- Carries one end of a levelling rod on a robot's arm. Datum: the face of the cast horn that holds the pin.
- Horn: a 50 H7 bore, 40 mm through, with six M8 threads on a 76 circle in the datum face.
- Rod: a sealed ball bearing, 35 × 72 × 27, whose inner ring lies from 55 to 82 mm beyond the datum, on the horn's other side.
- An end washer of 44, with an M10 countersunk screw, clamps the inner ring.
- Load: about 4.6 kN across the pin at the bearing's middle, with the rod swinging through 125°.
- Must come out for a change of bearing.
- 800 a year; dusty indoor air.

The bearing hangs beyond the horn, so this is a stub pin held at one end only. It is turned from 42CrMo4, with seat, journal and end thread made in one chucking so that they run true; the journal is then ground for the bearing.

A flange of 94 × 8 lies on the datum face and takes six M8 screws, so the pin draws out without a press. The 50 mm seat fills 37 of the bore's 40 mm. Beyond the horn a 44 mm shoulder runs on to 55, where it stops the inner ring.

The load sits 28.5 mm from the horn: 4,600 × 28.5 / 8,360 = 16 MPa in the 44 mm section. That leaves ample room for jolts. The journal ends 0.5 mm short of the ring's face, so the washer clamps the ring and not the pin.

The model, in build123d:

```python
"""Rod pin."""

import math
from collections import namedtuple
from functools import cache
from build123d import *

FLANGE_DROP = 265
LEAD = 1  # lead-in chamfer of seats
DOWEL = (10, 24)
GAUGE_HOLE = (8, 8)  # one on each side of a joint: the two pins of the zeroing gauge go in when the axis is at zero
GAUGE_ANGLES = {1: 90, 2: 80, 3: 165, 4: 78.75}
PORT_D = 10
PORT_PITCH = 1
PORT_THREAD = 10
PIN_D, PIN_HALF, PIN_PLAY = 65, 108, 0.03
PIN_HEAD, PIN_CIRCLE, PIN_SCREWS, PULLER_THREAD = (72, 7), 40, 3, (16, 24)
BEARING_FIT = 0.02
SHIM = (90, 0.5)  # under each cap, clear of the cage: chosen from 0.1 to 1 to set the preload
BEARING_D, BEARING_W = 100, 27
LUG_HALF = 59
EAR_OUT = 112
SPACER_D = 75
CAP_D, CAP_T, CAP_RECESS, CAP_CIRCLE, CAP_SCREWS = 146, 10, 5, 122, 4
STUB_D, STUB_SHOULDER_D, JOURNAL_D, END_THREAD = 50, 44, 35, (10, 24)
EYE_BEARING_D, EYE_BEARING_W, WASHER_T = 72, 27, 8
HORN_IN = 95
HORN_OUT = 135
ROD_PLANE, ROD_FACE, ROD_LIP = 165, 20, 15
ROD_FLANGE_D, ROD_FLANGE_T, ROD_FLANGE_CIRCLE = 94, 8, 76
ROD_CAP_D, ROD_CAP_T, ROD_CAP_CIRCLE = 100, 8, 85
SPRING_PLANE = 190
SPRING_BOSS = 112
STUB_DEPTH = 70
COLLAR = (86, 46)
COLLAR_CIRCLE, COLLAR_SCREWS = 68, 4
COLLAR_THREAD = (8, 20)
STUB_FILLET = 3
EYE_SEAT = -EYE_BEARING_W / 2
Frame = namedtuple("Frame", "side flange front middle rear cap length box spigot circle screw shaft reach key end_screw ring hub")
MAIN = Frame(side=200, flange=22, front=90, middle=190, rear=288, cap=92, length=324, box=(140, 36, 130, 256),
             spigot=114.3, circle=200, screw=12, shaft=35, reach=79, key=(10, 8, 50), end_screw=10, ring=130, hub=55)
SHAFT_SHOULDER = 4
CARRIER_1 = 215
MODULE, CENTRE_TEETH, IDLER_TEETH, PINION_TEETH = 3, 80, 44, 22
GEAR_BOTTOM = 408
GEAR_W = 28
SLEEVE_D, SLEEVE_CIRCLE, SLEEVE_BEARING = 130, 160, (165, 440, 18)  # bearing 6826: outside, bottom, width
IDLER_SEAT, IDLER_SHAFT_D, IDLER_BEARING_D, IDLER_BEARING_W = 448, 25, 52, 15
DECK, MOTOR_1_SEAT = 490, 510
TUBE_D = 100
TUBE_BORE = 88.9
TUBE_BOTTOM = 197
PINION_SEAL = (75, 100, 10)
PINION_COLLAR_L = 26
DOG_D = 50
DOG_PLAY = 0.05
DOG_L = 128
DOG_SINK = (26, 18)
CARRIER_4 = -211
HUB_D, FLANGE_T, HUB_CIRCLE, HUB_POCKET = 224, 20, 130, (60, 22)
FLANGE_DOWEL = (10, 60)  # slotted, ISO 8752: it clocks carrier, hub and flange
FLANGE_D, FLANGE_PROUD, TOOL_CIRCLE, TOOL_BORE = 200, 8, 160, 100  # ISO 9409-1-160-11-M12: rim h8, bore H8
PITCH = {3: 0.5, 4: 0.7, 5: 0.8, 6: 1, 8: 1.25, 10: 1.5, 12: 1.75, 16: 2, 20: 2.5, 24: 3}
TAP_DRILL = {4: 3.3, 5: 4.2, 6: 5, 8: 6.8, 10: 8.5, 12: 10.2, 16: 14, 20: 17.5, 24: 21}
CLEARANCE = {4: 4.5, 5: 5.5, 6: 6.6, 8: 9, 10: 11, 12: 13.5, 16: 17.5, 20: 22}
COUNTERSINK = 2.24  # ISO 10642, times the thread
UP, DOWN = Vector(0, 0, 1), Vector(0, 0, -1)


def polar(radius, angle, about=(0, 0)):
    return about[0] + radius * math.cos(math.radians(angle)), about[1] + radius * math.sin(math.radians(angle))


def ring(diameter, count, start=0, about=(0, 0)):
    return [polar(diameter / 2, start + 360 * k / count, about) for k in range(count)]


def corners(x, y):
    return [(x, y), (-x, y), (-x, -y), (x, -y)]


def shifted(point, by, turn=0):
    """point + by, with by first turned."""
    return polar(math.hypot(*by), math.degrees(math.atan2(by[1], by[0])) + turn, point)


def on_rim(radius, angle, z, about=(0, 0)):
    """The plane that touches a round wall."""
    return Plane((*polar(radius, angle, about), z), x_dir=UP, z_dir=(*polar(1, angle), 0))


def turned(profile, rounds=(), on=Plane.XY):
    """A solid of revolution from its half section (r, z); rounds: (index of a corner, radius)."""
    with BuildPart() as body:
        with BuildSketch(Plane.XZ) as section:
            with BuildLine():
                Polyline(*profile, close=True)
            make_face()
            for k, radius in rounds:
                fillet(section.vertices().sort_by_distance(profile[k])[0], radius)
        revolve(axis=Axis.Z)
    return body.part.moved(on.location)


def prism(points, z0, z1, radius=0, on=Plane.XY):
    with BuildPart() as body:
        with BuildSketch(on.offset(z0)):
            with BuildLine():
                FilletPolyline(*points, radius=radius, close=True) if radius else Polyline(*points, close=True)
            make_face()
        extrude(amount=z1 - z0, dir=on.z_dir)
    return body.part


Seat = namedtuple("Seat", "at way d depth fit lead", defaults=[False, LEAD])
Flat = namedtuple("Flat", "at way d depth width turn", defaults=[0, 0])
Hole = namedtuple("Hole", "at way d depth tap thread sink reamed pitch", defaults=[0, 0, 0, False, 0])


def tapped(at, way, size, length):
    return Hole(Vector(at), Vector(way), TAP_DRILL[size], length + 3 * PITCH[size], size, length)


def through(at, way, d, length, sink=0):
    return Hole(Vector(at), Vector(way), d, length, sink=sink)


def tapped_through(at, way, size, length):
    return Hole(Vector(at), Vector(way), TAP_DRILL[size], length + 4 * PITCH[size], size, length + 2 * PITCH[size])


def dowel_hole(at, way, d=DOWEL[0], depth=DOWEL[1] / 2 + 1):
    return Hole(Vector(at), Vector(way), d, depth, reamed=True)


def gauge_hole(rim):
    return dowel_hole(rim.origin, -rim.z_dir, *GAUGE_HOLE)


def plug_port(mouth, depth):
    """Drilled in from a plane; only its mouth is tapped, for a taper plug."""
    return Hole(mouth.origin, -mouth.z_dir, PORT_D - PORT_PITCH, depth, PORT_D, PORT_THREAD, pitch=PORT_PITCH)


@cache
def seat_cutter(d, depth, fit, lead):
    r = d / 2
    mouth = [(r, depth - lead), (r + lead, depth), (0, depth)] if fit else [(r, depth), (0, depth)]
    return turned([(0, 0), (r, 0), *mouth])


def flat_cutter(d, depth, width, turn):
    return prism([shifted((0, 0), p, turn) for p in corners(d / 2, (width or d) / 2)], 0, depth)


@cache
def hole_cutter(d, depth, tap, thread, sink, *_):
    r = d / 2
    mouth = [(tap / 2, -2), (tap / 2, thread), (r, thread)] if tap else [(sink / 2, -2), (sink / 2, 0), (r, sink / 2 - r)] if sink else [(r, -2)]
    return turned([(0, -2), *mouth, (r, depth), (0, depth + r * math.tan(math.radians(31)))])


def cutters(features):
    return [{Seat: seat_cutter, Flat: flat_cutter, Hole: hole_cutter}[type(f)](*f[2:]).moved(Plane(f.at, z_dir=f.way).location) for f in features]


def machined(blank, seats, holes):
    with BuildPart() as piece:
        add(blank)
        for features in (seats, holes):
            if features:
                add(cutters(features), mode=Mode.SUBTRACT)
    return piece.part


def drilled_end(z, size, length):
    """The bore points of a tapped hole that goes down from z."""
    r, depth = TAP_DRILL[size] / 2, length + 3 * PITCH[size]
    return [(size / 2, z), (size / 2, z - length), (r, z - length), (r, z - depth), (0, z - depth - r * math.tan(math.radians(31)))]


def barrel(r, z0, z1, edge=LEAD):
    return [(r - edge, z0), (r, z0 + edge), (r, z1 - edge), (r - edge, z1)]


def bore(r, z0, z1, edge=0.5):
    return [(r + edge, z1), (r, z1 - edge), (r, z0 + edge), (r + edge, z0)]


def stub(shoulder):
    """The journal for a bearing 3207, from its shoulder up."""
    end = shoulder + EYE_BEARING_W - 0.5
    return [(STUB_SHOULDER_D / 2, shoulder), (JOURNAL_D / 2, shoulder), (JOURNAL_D / 2, end - LEAD), (JOURNAL_D / 2 - LEAD, end)], end


def cap(d, thickness, seat_d, spigot, recess_d, recess):
    """A bearing cap that lies on z = 0, with a spigot that bears on the outer ring."""
    r = seat_d / 2 - 0.02
    return [(r - 0.5, -spigot), (r, 0.5 - spigot), (r, 0), (d / 2, 0), (d / 2, thickness - 2), (d / 2 - 2, thickness)], [(0, thickness), (0, recess), (recess_d / 2, recess), (recess_d / 2, -spigot)]


def gear_radius(teeth):
    return MODULE * (teeth + 2) / 2


SPACER_END, PIN_TIP, PIN_TOP = PIN_HALF - BEARING_W, 0.5 - PIN_HALF, PIN_HALF + PIN_HEAD[1]
CAP_SPIGOT, SPRING_STUB_D, GEAR_BORE = EAR_OUT - PIN_HALF - SHIM[1], STUB_D - 0.02, SLEEVE_D + 2 * BEARING_FIT
ROD_SHOULDER, SPRING_SHOULDER = ROD_PLANE - ROD_LIP - HORN_IN, SPRING_PLANE + EYE_SEAT - SPRING_BOSS
ROD_JOURNAL, ROD_PIN_END = stub(ROD_SHOULDER)
SPRING_JOURNAL, SPRING_PIN_END = stub(SPRING_SHOULDER)
IDLER_BOTTOM, IDLER_BORE = GEAR_BOTTOM - 3, IDLER_BEARING_D - BEARING_FIT
IDLER_STACK = IDLER_BOTTOM + 2 * IDLER_BEARING_W
PINION_TOP, PINION_END = GEAR_BOTTOM + GEAR_W + 2 - MOTOR_1_SEAT, GEAR_BOTTOM - 2 - MOTOR_1_SEAT
HUB_L, HUB_PILOT_D, FLANGE_SEAT = CARRIER_4 + FLANGE_DROP - FLANGE_PROUD, 70, CARRIER_4 + FLANGE_DROP - FLANGE_T
TUBE_TOP, TUBE_NECK, STUB_L = DECK - 1, DECK - 32, STUB_DEPTH - 2
SECTIONS = {
    "Pivot pin": ([*barrel((PIN_D - PIN_PLAY) / 2, PIN_TIP, PIN_HALF)[:2], ((PIN_D - PIN_PLAY) / 2, PIN_HALF), *barrel(PIN_HEAD[0] / 2, PIN_HALF, PIN_TOP, 0.5)], [*drilled_end(PIN_TOP, *PULLER_THREAD), (0, PIN_TIP)]),
    "Pin plate": (barrel(PIN_HEAD[0] / 2, 0, PIN_HEAD[1], 0.5), [(0, PIN_HEAD[1]), (0, 0)]),
    "Pivot spacer": (barrel(SPACER_D / 2, LUG_HALF, SPACER_END), bore(PIN_D / 2 + 0.05, LUG_HALF, SPACER_END)),
    "Pivot cap": cap(CAP_D, CAP_T, BEARING_D, CAP_SPIGOT, SHIM[0], CAP_RECESS),
    "Rod cap": cap(ROD_CAP_D, ROD_CAP_T, EYE_BEARING_D, ROD_FACE + ROD_LIP - EYE_BEARING_W, EYE_BEARING_D - 9, 3),
    "Rod pin": ([(ROD_FLANGE_D / 2 - LEAD, -ROD_FLANGE_T), (ROD_FLANGE_D / 2, LEAD - ROD_FLANGE_T), (ROD_FLANGE_D / 2, 0), (STUB_D / 2 - 0.01, 0), (STUB_D / 2 - 0.01, HORN_OUT - HORN_IN - 3),
                 (STUB_SHOULDER_D / 2, HORN_OUT - HORN_IN), *ROD_JOURNAL], [*drilled_end(ROD_PIN_END, *END_THREAD), (0, -ROD_FLANGE_T)]),
    "Spring pin": ([(STUB_D / 2 - LEAD, -STUB_L), (SPRING_STUB_D / 2, LEAD - STUB_L), (SPRING_STUB_D / 2, 0), *barrel(COLLAR[0] / 2, 0, COLLAR[1]), (STUB_SHOULDER_D / 2, COLLAR[1]), *SPRING_JOURNAL], [*drilled_end(SPRING_PIN_END, *END_THREAD), (0, -STUB_L)]),
    "End washer": (barrel(STUB_SHOULDER_D / 2, 0, WASHER_T, 0.5), [(5 * COUNTERSINK, WASHER_T), (CLEARANCE[10] / 2, WASHER_T - 5 * COUNTERSINK + CLEARANCE[10] / 2), (CLEARANCE[10] / 2, 0)]),
    "Stop dog": (barrel((DOG_D - DOG_PLAY) / 2, 0, DOG_L), [(DOG_SINK[0] / 2, DOG_L), (DOG_SINK[0] / 2, DOG_L - DOG_SINK[1]), (CLEARANCE[16] / 2, DOG_L - DOG_SINK[1]), (CLEARANCE[16] / 2, 0)]),
    "Cable tube": ([(TUBE_D / 2 - LEAD, TUBE_BOTTOM), (TUBE_D / 2, TUBE_BOTTOM + LEAD), (TUBE_D / 2, CARRIER_1), (52, CARRIER_1), (52, TUBE_NECK - 2), (TUBE_D / 2, TUBE_NECK), (TUBE_D / 2, TUBE_TOP - LEAD), (TUBE_D / 2 - LEAD, TUBE_TOP)],
                   bore(TUBE_BORE / 2, TUBE_BOTTOM, TUBE_TOP, 2)),
    "Idler shaft": ([(15.5, IDLER_BOTTOM - 6), (16, IDLER_BOTTOM - 5.5), (16, IDLER_BOTTOM), (IDLER_SHAFT_D / 2 - 0.005, IDLER_BOTTOM), (IDLER_SHAFT_D / 2 - 0.005, IDLER_SEAT + 10), (IDLER_SHAFT_D / 2 - LEAD, IDLER_SEAT + 11)],
                    [(CLEARANCE[12] / 2, IDLER_SEAT + 11), (CLEARANCE[12] / 2, IDLER_BOTTOM - 6)]),
    "Idler spacer": (barrel(16, IDLER_STACK, IDLER_SEAT, 0.5), bore(IDLER_SHAFT_D / 2 + 0.05, IDLER_STACK, IDLER_SEAT)),
    "Idler gear": (barrel(gear_radius(IDLER_TEETH), IDLER_BOTTOM, IDLER_STACK + 4, 0.3),
                   [(23, IDLER_STACK + 4), (23, IDLER_STACK), (IDLER_BORE / 2, IDLER_STACK), (IDLER_BORE / 2, IDLER_BOTTOM + LEAD), (IDLER_BEARING_D / 2 + LEAD, IDLER_BOTTOM)]),
    "Centre gear": ([*barrel(gear_radius(CENTRE_TEETH), GEAR_BOTTOM, GEAR_BOTTOM + GEAR_W, 0.3), (70, GEAR_BOTTOM + GEAR_W), (70, SLEEVE_BEARING[1])], bore(GEAR_BORE / 2, GEAR_BOTTOM, SLEEVE_BEARING[1], LEAD)),
    "Pinion": ([*barrel(gear_radius(PINION_TEETH), PINION_END, PINION_TOP, 0.3), (MAIN.hub / 2, PINION_TOP), (MAIN.hub / 2, -PINION_COLLAR_L), (PINION_SEAL[0] / 2 - 2, -PINION_COLLAR_L), (PINION_SEAL[0] / 2, 5 - PINION_COLLAR_L),
                *barrel(PINION_SEAL[0] / 2, -PINION_COLLAR_L, -SHAFT_SHOULDER - 0.5)[2:], (MAIN.shaft / 2 + 3.5, -SHAFT_SHOULDER - 0.5), (MAIN.shaft / 2 + 3.5, -SHAFT_SHOULDER)], bore(MAIN.shaft / 2, PINION_END, -SHAFT_SHOULDER)),
    "Output hub": ([(HUB_PILOT_D / 2 - LEAD, -4), (HUB_PILOT_D / 2 - 0.01, LEAD - 4), (HUB_PILOT_D / 2 - 0.01, 0), *barrel(HUB_D / 2, 0, HUB_L)],
                   [(FLANGE_D / 2 + LEAD, HUB_L), (FLANGE_D / 2, HUB_L - LEAD), (FLANGE_D / 2, FLANGE_SEAT), (0, FLANGE_SEAT), (0, HUB_POCKET[1]), (HUB_POCKET[0] / 2, HUB_POCKET[1]), (HUB_POCKET[0] / 2, -4)]),
    "Tool flange": (barrel(FLANGE_D / 2 - 0.035, 0, FLANGE_T), [(TOOL_BORE / 2 + LEAD, FLANGE_T), (TOOL_BORE / 2, FLANGE_T - LEAD), (TOOL_BORE / 2, FLANGE_T - 8), (22, FLANGE_T - 8), (22, 0)]),
}
FILLETS = {"Spring pin": [(2, STUB_FILLET)]}  # the corner of the section, and its radius
HUB_SCREWS, HUB_DOWEL = ring(HUB_CIRCLE, 6, 15), polar(HUB_CIRCLE / 2, 45)
COLLAR_HOLES = ring(COLLAR_CIRCLE, COLLAR_SCREWS, 45)
TOOL_HOLES, HUB_OUTLET = ring(TOOL_CIRCLE, 12), on_rim(HUB_D / 2, -15, 12)
HOLES = {
    "Pivot pin": [tapped((*p, PIN_TIP), UP, 10, 26) for p in ring(PIN_CIRCLE, PIN_SCREWS)],
    "Pin plate": [through((*p, PIN_HEAD[1]), DOWN, CLEARANCE[10], PIN_HEAD[1] + 1, 10 * COUNTERSINK) for p in ring(PIN_CIRCLE, PIN_SCREWS)],
    "Pivot cap": [through((*p, CAP_T), DOWN, CLEARANCE[8], CAP_T + 1, 8 * COUNTERSINK) for p in ring(CAP_CIRCLE, CAP_SCREWS, 45)],
    "Rod cap": [through((*p, ROD_CAP_T), DOWN, CLEARANCE[6], ROD_CAP_T + 1) for p in ring(ROD_CAP_CIRCLE, 4, 45)],
    "Rod pin": [through((*p, -ROD_FLANGE_T), UP, CLEARANCE[8], ROD_FLANGE_T + 1) for p in ring(ROD_FLANGE_CIRCLE, 6)],
    "Spring pin": [through((*p, COLLAR[1]), DOWN, CLEARANCE[COLLAR_THREAD[0]], COLLAR[1] + 1) for p in COLLAR_HOLES],
    "Centre gear": [through((*p, GEAR_BOTTOM + GEAR_W), DOWN, CLEARANCE[8], GEAR_W + 1, 8 * COUNTERSINK) for p in ring(SLEEVE_CIRCLE, 6)],
    "Output hub": [*[through((*p, FLANGE_SEAT), DOWN, CLEARANCE[12], FLANGE_SEAT + 1) for p in HUB_SCREWS], dowel_hole((*HUB_DOWEL, 0), UP, depth=FLANGE_SEAT + 1),
                   plug_port(HUB_OUTLET, (HUB_D - HUB_POCKET[0]) / 2 + 2), gauge_hole(on_rim(HUB_D / 2, -GAUGE_ANGLES[4], 20))],
    "Tool flange": [*[through((*p, FLANGE_T), DOWN, CLEARANCE[12], FLANGE_T + 1) for p in HUB_SCREWS], *[tapped_through((*p, FLANGE_T), DOWN, 12, FLANGE_T) for p in TOOL_HOLES[1:]],
                    *[dowel_hole((*p, FLANGE_T), DOWN, d, FLANGE_T + 1) for p, d in ((TOOL_HOLES[0], 12), (HUB_DOWEL, FLANGE_DOWEL[0]))]],
}
name = "Rod pin"
seats = ()

outside, inside = SECTIONS[name]

result = machined(turned(outside + inside, FILLETS.get(name, ())), seats, HOLES.get(name, []))
```
